Datum: the pivot axis, which runs across the craft.

- Hangs a tilting lens ring under a 2 mm deck, and holds the tilt that the pilot sets by hand.
- Deck: its underside is 4.8 mm above the axis. Two M2 x 6 screws with 1.6 mm nuts on top pass through it, 2 mm aft of the axis and 11.5 mm to each side.
- Ring: a lug 3 mm thick turns on an M2 x 10 screw, whose nut is 2.2 mm high. Friction on the lug's sides holds it.
- Stops: at both ends of the travel the lug lands on a flat 2.8 mm above the axis, up to 5.5 mm fore and aft.
- Beside the lug, the ring's surface passes 2.4 mm from the axis.
- Load: 0.7 N, 12.6 mm below the axis.
- Outdoors, crashes.
- One per craft, 3,000 a year.

Friction must hold 0.7 × 12.6 = 9 N mm, so the fork needs two cheeks that a screw can pull onto the lug. It is moulded in glass-filled nylon, stiff enough for a base and still able to give at the cheeks.

The gap is 3.1 mm, so each cheek bends only 0.05 mm to grip. Cheeks are 2 mm thick, and the M2 x 10 screw passes both and its nut with 0.7 mm to spare. Their ends have a 2.3 mm radius, which clears the ring by 0.1 mm and leaves 1.2 mm round the 2.2 mm hole.

The base is 2 mm thick and fills the space between stop height and deck. Its middle is a pad, 13 mm fore and aft, that covers both landing places of the lug. A 5 mm wide bar reaches out to the two deck screws.

The mould parts at the deck face and opens straight. The pivot hole lies across that direction, so it is drilled through both cheeks afterwards.

CAD program (FreeCAD, mm):

```python
"""Lens fork. The pivot is the y axis; the base lies under the deck, high enough for a key to pass its screws' heads."""

import FreeCAD as App
import Part
from FreeCAD import Vector

M2_CLEAR = 2.2
PIVOT_X, PIVOT_DROP = -72, 2.8
LUG_W = 3
LUG_PLAY = 0.1  # until the pivot screw draws the cheeks in
FORK_X, FORK_SCREW_Y = -70, 11.5
FORK_W, FORK_T = 5, 2
FORK_PAD, FORK_PAD_W = 13, 16  # over the lug's stops
CHEEK_T, CHEEK_R = 2, 2.3
CHEEK_Y = (LUG_W + LUG_PLAY) / 2 + CHEEK_T


def pair(x, y):
    return [(x, -y), (x, y)]


def slot(x, y, width, z, height):
    r = width / 2
    a, b = Vector(x + r, -y, z), Vector(x + r, y, z)
    c, d = Vector(x - r, y, z), Vector(x - r, -y, z)
    wire = Part.Wire([
        Part.LineSegment(a, b).toShape(),
        Part.Arc(b, Vector(x, y + r, z), c).toShape(),
        Part.LineSegment(c, d).toShape(),
        Part.Arc(d, Vector(x, -y - r, z), a).toShape(),
    ])
    return Part.Face(wire).extrude(Vector(0, 0, height))


def cheek(y):
    a, b = Vector(-CHEEK_R, y, 0), Vector(CHEEK_R, y, 0)
    c, d = Vector(CHEEK_R + 0.5, y, PIVOT_DROP), Vector(-CHEEK_R - 0.5, y, PIVOT_DROP)
    wire = Part.Wire([
        Part.Arc(a, Vector(0, y, -CHEEK_R), b).toShape(),
        Part.LineSegment(b, c).toShape(),
        Part.LineSegment(c, d).toShape(),
        Part.LineSegment(d, a).toShape(),
    ])
    return Part.Face(wire).extrude(Vector(0, CHEEK_T, 0))


FORK_SCREWS = pair(FORK_X, FORK_SCREW_Y)
drilled = True

screws = [(x - PIVOT_X, y) for x, y in FORK_SCREWS]
pad = Part.makeBox(FORK_PAD, FORK_PAD_W, FORK_T, Vector(-FORK_PAD / 2, -FORK_PAD_W / 2, PIVOT_DROP))
pad = pad.makeFillet(1, [e for e in pad.Edges if e.BoundBox.ZLength > FORK_T / 2])
fork = pad.fuse(slot(FORK_X - PIVOT_X, FORK_SCREW_Y, FORK_W, PIVOT_DROP, FORK_T)).removeSplitter()
for x, y in screws:
    fork = fork.cut(Part.makeCylinder(M2_CLEAR / 2, FORK_T + 2, Vector(x, y, PIVOT_DROP - 1)))

fork = fork.multiFuse([cheek(-CHEEK_Y), cheek(CHEEK_Y - CHEEK_T)]).removeSplitter()
if drilled:
    fork = fork.cut(Part.makeCylinder(M2_CLEAR / 2, 2 * CHEEK_Y + 2, Vector(0, -CHEEK_Y - 1, 0), Vector(0, 1, 0)))

result = fork
Part.show(result)
```
